- The part holds the emergency stop button and the charging socket on a robot's back, under its clothing.
- Datum: the top edge of the battery's flat rear face, at its middle.
- Battery: two M3 threads, 9 mm deep, 8 mm below the edge and 45 mm to each side. Nothing else nearby can carry the part.
- Stop button: 16 mm thread with a nut, 29 mm head. Its 13 mm body reaches 18 mm in.
- Charging socket: 16 mm thread with a nut, 21 mm flange, 12 mm body.
- Plugs on top of the battery reach 26 mm above the edge. The rear ones stand at the middle and 38 mm to each side.
- Both nuts are 19 mm across flats and 3 mm thick, and sit on the part's inner face.
- A frightened person may hit the button with 100 N.
- Indoor use, 100 a year.

Button and socket must stand above the battery, clear of its plugs, while the only threads are in the battery itself. So the panel is a flat plate, screwed on at its foot and standing free above.

Both 16.2 mm holes lie 35 mm above the edge. The 16 mm threads then clear the plugs by 35 − 8 − 26 = 1 mm. The nuts, 22 mm across corners, reach 2 mm lower than the plugs' tops, but stand between the plugs, at least 18 mm from centre to centre. They are 40 mm apart, which leaves 15 mm between the heads for fingers and a plug.

A blow of 100 N bends the plate over the battery's edge with 3.5 N m. At 110 mm wide and 2 mm thick the stress is 3,500 / (110 × 2² / 6) = 48 MPa, a quarter of what 5052-H32 bears, and the button moves about 0.3 mm. The two screws are pulled with 3,500 / 8 = 437 N in all. The button sits 20 mm off the middle, so the nearer screw takes about 65 / 90 of that, 316 N.

A flat shape needs no bends or tools: it is laser-cut from sheet, with all four holes, and 6 mm corners that do not catch the knit.

CAD program (CadQuery, mm):

```python
"""Service panel, seen from behind the robot. y counts from the floor: the battery's top edge is at y = 1249. Its rear face is at z = 0."""

import cadquery as cq

CLEAR = {2: 2.2, 3: 3.4, 4: 4.5, 5: 5.5}

SERVICE_PANEL, SERVICE_SCREWS = (110, 70, 2), [(x, 1241) for x in (-45, 45)]
STOP_BUTTON, CHARGE_SOCKET, PANEL_HOLE = (-20, 1284), (20, 1284), 16

width, height, thick = SERVICE_PANEL
low = SERVICE_SCREWS[0][1] - 7

result = (
    cq.Workplane("XY")
    .center(0, low + height / 2)
    .rect(width, height)
    .extrude(thick)
    .edges("|Z")
    .fillet(6)
    .cut(cq.Workplane("XY").pushPoints(SERVICE_SCREWS).circle(CLEAR[3] / 2).extrude(thick))
    .cut(cq.Workplane("XY").pushPoints([STOP_BUTTON, CHARGE_SOCKET]).circle((PANEL_HOLE + 0.2) / 2).extrude(thick))
)
```
